The instrument deck of a lunar orbiter is a round sandwich, 1,400 mm across on a 23 mm honeycomb core. This part faces its underside. Electronic units of 15 kg hang from it at 6 g and shed their heat into it.

From the deck's centre, in mm, it must pass:

- M5 screws (24): (±128, 147 and 283); (−273 and −157, ±108); (157 and 273, ±98); (±98, −308 and −202); (±53, −13 and 53); also 540 out and ±48 across, on azimuths 30° and 118°.
- M6 screws (18): radius 678, every 45° from 6°; (±597 and ±657, −175); (±280, −556); (±322, −598); (−70, −620 and −680).
- Openings: 106 at (565, 70); 50 at (−25, −130); 24 at (444, 70), (−30, −545) and (−640, 70).

The shop's sheet is at most 1,200 wide. Two decks are built a year.

A 1,400 mm disc does not fit a 1,200 mm sheet, so the face needs a seam. I cut the disc along a chord 470 mm from its centre. This part is the larger piece, 1,170 mm wide; a small segment completes the circle, joined by a 50 mm strip on the inside.

The chord faces azimuth 315°. There the strip, from 445 to 495 mm out, crosses none of the holes. All 24 M5 holes, 12 of the M6 holes and all five openings fall in this piece.

It is 1 mm aluminium 6061-T6. Over a 23 mm core, two such skins are as stiff as a 15 mm plate at about a sixth of its weight, and aluminium spreads the units' heat. Laser cutting makes the outline and every hole in one setting. Holes are 5.5 and 6.6 mm, to clear the screws.

The part in CadQuery (millimetres):

```python
"""Bottom skin."""

import math
import cadquery as cq

CLEAR = {2.5: 2.9, 3: 3.4, 4: 4.5, 5: 5.5, 6: 6.6, 8: 9}
DECK_R, DECK_SKIN = 700, 1
BOTTOM_SEAM = 315
SEAM_AT = 470
HARNESS_HOLE, HARNESS_HOLE_D, ROOT_LEAD, LEAD_HOLE_D = (-25, -130), 50, (444, 70), 24
BRACKET_AZIMUTHS = range(6, 360, 45)
RIM_SCREW_R = 678
LOOMS = {30: ("pod 4", "pod 1", "tanks", "engine", "arming"), 118: ("pod 2", "wheels", "gas", "pod 3", "skirt")}  # by their bracket's azimuth
BREAK_SCREWS = [(540, -48), (540, 48)]
CLEAT_SCREWS = [(-48, 0), (12, 0)]
SUN_SENSORS = [(-30, -545), (-640, 70)]
AVIONICS = {  # place under the deck, turn, case size, sockets. They are bedded on the deck, which is their radiator
    "Battery": ((0, 215), 0, (240, 160, 140), 1), "Power unit": ((-215, 0), 90, (200, 140, 100), 16),
    "Computer": ((215, 0), -90, (180, 140, 100), 7), "Transponder": ((0, -255), 180, (180, 130, 90), 6),
    "Inertial unit": ((0, 20), 0, (90, 90, 85), 2),
}
ROOT_AT = (565, 70)


def polar(radius, angle):
    return radius * math.cos(math.radians(angle)), radius * math.sin(math.radians(angle))


def corners_of(x, y):
    return [(x, y), (-x, y), (-x, -y), (x, -y)]


def point(at, turn, x, y):
    """A spot of a frame that stands at a place and is turned about z."""
    c, s = polar(1, turn)
    return at[0] + c * x - s * y, at[1] + s * x + c * y


CLEAT_SPOTS = {"End": ((645, -175), 0), "Slant": (polar(668, -62), -45), "Middle": ((-70, -668), -90)}  # place under the deck, azimuth


def cleat_frame(kind, side=1):
    """Place and turn, x toward its facet."""
    (x, y), azimuth = CLEAT_SPOTS[kind]
    return (side * x, y), azimuth if side > 0 else 180 - azimuth


FACETS = [("End", 1), ("Slant", 1), ("Middle", 1), ("Slant", -1), ("End", -1)]
UNIT_FEET = {name: corners_of(size[0] / 2 + 8, size[1] / 2 - 12) for name, (_, _, size, _) in AVIONICS.items()}
UNDER_INSERTS = [point(*AVIONICS[name][:2], *spot) for name, spots in UNIT_FEET.items() for spot in spots]
UNDER_INSERTS += [point((0, 0), azimuth, *spot) for azimuth in LOOMS for spot in BREAK_SCREWS]
BRACKET_SLEEVES = [polar(RIM_SCREW_R, a) for a in BRACKET_AZIMUTHS]
CLEAT_SLEEVES = [point(*cleat_frame(*facet), *spot) for facet in FACETS for spot in CLEAT_SCREWS]

beyond_seam = (
    cq.Workplane("XY")
    .box(DECK_R, 2 * DECK_R, DECK_SKIN, centered=(False, True, False))
    .translate((SEAM_AT, 0, 0))
    .rotate((0, 0, 0), (0, 0, 1), BOTTOM_SEAM)
)

skin = (
    cq.Workplane("XY")
    .circle(DECK_R)
    .extrude(DECK_SKIN)
    .pushPoints(UNDER_INSERTS)
    .circle(CLEAR[5] / 2)
    .cutThruAll()
    .pushPoints(BRACKET_SLEEVES + CLEAT_SLEEVES)
    .circle(CLEAR[6] / 2)
    .cutThruAll()
    .pushPoints([ROOT_AT])
    .circle(106 / 2)
    .cutThruAll()
    .pushPoints([HARNESS_HOLE])
    .circle(HARNESS_HOLE_D / 2)
    .cutThruAll()
    .pushPoints([ROOT_LEAD, *SUN_SENSORS])
    .circle(LEAD_HOLE_D / 2)
    .cutThruAll()
    .cut(beyond_seam)
)

result = skin
```
